Background: this axle joins a truck's drive wheel to its bevel gearbox. Positions run from the middle of the tread toward the gearbox, in mm.
- Wheel: its disc seats at -22 and lies outside that; pilot bore 45, five M10 screws on an 80 circle from outside. Inside the rim there is room for 170 diameter.
- Gearbox nose: a fixed face at -6.
- Shaft seal 40 x 55 x 7, from -4.5 to 2.5, in oil.
- Bearing 30206 (bore 30): inner ring from 9.25 to 25.25.
- Spacer ring to 45, then the crown wheel's hub to 105: bore 30, keyway 8 wide.
- Second 30206 inner ring, 105 to 121. An end washer with an M10 screw clamps the whole row.
- Loads: 5.6 kN on the tread and 362 N m at the motor's peak, both ways.
- 300 a year.

Torque that reverses and a load that turns with every revolution call for a tough steel, so the axle is 42CrMo4. It is turned between chuck and centre, with the bearing seats and the seal's track ground. The track is plunge-ground, as the fine spiral that turning leaves would pump oil past the lip.

Flange and shaft are one piece, so the only joints between wheel and gears are the wheel's screws and the crown wheel's key. The flange is 98 across and 14 thick, from -22 to -8. It lies inside the rim, which keeps the tread close to the first bearing, and runs 2 mm clear of the nose. A 44.95 pilot centres the wheel.

The seal runs on a 40 mm track, hardened against wear. Its end at 9.25 is the shoulder for the first bearing. A grinding wheel can't finish the seat up to a sharp corner, and a crack could start in one, so the corner there has an undercut DIN 509 F0.6 x 0.3. The 29.4 mm left there carry 362 N m at 73 MPa of shear.

From there the shaft is 30.015, a light press for both bearings. The key seat, 8 wide, 4 deep and 56 long, is the weakest place. Counting only a 26 mm core there, 362 N m gives 105 MPa of shear.

The shaft ends at 120.5, half a millimetre short of the last ring, so the washer clamps the row and not the shaft.

The model, in build123d:

```python
"""Drive axle."""

import math
from build123d import *

WHEEL_PCD = 80
WHEEL_PILOT = 45
AXLE_D = 30
SEAL_D = 40
AXLE_FLANGE = 98
WHEEL_FACE = -22
NOSE_Y = -6
TAPER_30206 = (30, 62, 17.25, 16, 14)
AXLE_CUP_Y, CROWN_Y = (8, 122.25), (45, 105)
TIGHT = 0.015
PITCH = {3: 0.5, 4: 0.7, 5: 0.8, 6: 1, 8: 1.25, 10: 1.5, 12: 1.75, 16: 2}  # ISO 261
DOWN = (Align.CENTER, Align.CENTER, Align.MAX)
X, Y, Z = Vector(1, 0, 0), Vector(0, 1, 0), Vector(0, 0, 1)


def at(x, y, z, way=Z, across=None):
    """A place on a face; its z points out of the face."""
    return Location(Plane((x, y, z), z_dir=way, x_dir=across or (Y if abs(Vector(way).X) > 0.99 else X)))


def circle_of(pcd, count, start=0):
    return [(pcd / 2 * math.cos(a), pcd / 2 * math.sin(a)) for a in (math.radians(start + 360 * k / count) for k in range(count))]


def outline(plane, points):
    """A face through the corners (u, v) or (u, v, radius)."""
    edges, ends = [], []
    for before, here, after in zip([points[-1], *points], points, [*points[1:], points[0]]):
        p = Vector(*here[:2])
        back, ahead = (Vector(*before[:2]) - p).normalized(), (Vector(*after[:2]) - p).normalized()
        radius, half = here[2] if len(here) > 2 else 0, math.radians(back.get_angle(ahead)) / 2
        ends.append((p + back * radius / math.tan(half), p + (back + ahead).normalized() * radius * (1 / math.sin(half) - 1), p + ahead * radius / math.tan(half)) if radius else (p, None, p))
    for (start, middle, end), (following, _, _) in zip(ends, [*ends[1:], ends[0]]):
        if middle is not None:
            edges.append(Edge.make_three_point_arc(start, middle, end))
        if (following - end).length > 1e-6:
            edges.append(Edge.make_line(end, following))
    face = Face(Wire(edges))
    return plane.location * (face if face.normal_at().Z > 0 else -face)


def turned(*profile):
    """Half the section of a round piece, from (diameter, z) or (diameter, z, chamfer)."""
    points = [Vector(p[0] / 2, p[1]) for p in profile]
    cut = []
    for before, p, after, given in zip([points[-1], *points], points, [*points[1:], points[0]], profile):
        cut += [p + (q - p).normalized() * given[2] for q in (before, after)] if len(given) > 2 else [p]
    return outline(Plane.XZ, [(p.X, p.Y) for p in cut])


def hole(diameter, depth):
    Cylinder(diameter / 2, depth, align=DOWN, mode=Mode.SUBTRACT)


def blind_thread(size, depth):
    hole(size, depth)
    hole(round(size - PITCH[size] + 0.01, 1), depth + 3 * PITCH[size])


def key_seat(shaft, width, depth, length, z):
    """A shaft's key seat on +x, DIN 6885."""
    with BuildSketch(Plane((shaft / 2 - depth, 0, z), x_dir=Z, z_dir=X)) as seat:
        SlotOverall(length, width)
    extrude(seat.sketch, amount=depth + 1, mode=Mode.SUBTRACT)


CROWN_KEY = (8, 7, 56)
AXLE_SHOULDER = AXLE_CUP_Y[0] + TAPER_30206[2] - TAPER_30206[3]
AXLE_END, AXLE_TAP = CROWN_Y[1] + TAPER_30206[3] - 0.5, 24
UNDERCUT = (0.6, 0.3, 2.5, 2.1)  # DIN 509 F0.6 x 0.3: radius, depth, length along the seat, height up the shoulder

with BuildPart() as part:
    revolve(turned((0, WHEEL_FACE - 8), (WHEEL_PILOT - 0.05, WHEEL_FACE - 8, 1), (WHEEL_PILOT - 0.05, WHEEL_FACE), (AXLE_FLANGE, WHEEL_FACE, 1), (AXLE_FLANGE, NOSE_Y - 2, 1), (SEAL_D, NOSE_Y - 2),
                   (SEAL_D, AXLE_SHOULDER, 1.5), (AXLE_D + TIGHT, AXLE_SHOULDER), (AXLE_D + TIGHT, AXLE_END, 1), (0, AXLE_END)), Axis.Z)
    # the undercut runs out at 8 degrees on the shoulder and at 15 on the seat
    radius, depth, length, height = UNDERCUT
    root, rise, run = (AXLE_D + TIGHT) / 2 - depth, height * math.tan(math.radians(8)), depth / math.tan(math.radians(15))
    revolve(outline(Plane.XZ, [(root, AXLE_SHOULDER - rise, radius), (root + 2 * height, AXLE_SHOULDER + rise), (root + 2 * depth, AXLE_SHOULDER + length + run), (root, AXLE_SHOULDER + length - run)]), Axis.Z, mode=Mode.SUBTRACT)
    with Locations([at(x, y, WHEEL_FACE, -Z) for x, y in circle_of(WHEEL_PCD, 5)]):
        hole(10, NOSE_Y - 2 - WHEEL_FACE)
    with Locations((0, 0, AXLE_END)):
        blind_thread(10, AXLE_TAP)
    key_seat(AXLE_D, CROWN_KEY[0], 4, CROWN_KEY[2], sum(CROWN_Y) / 2)

result = part.part
```
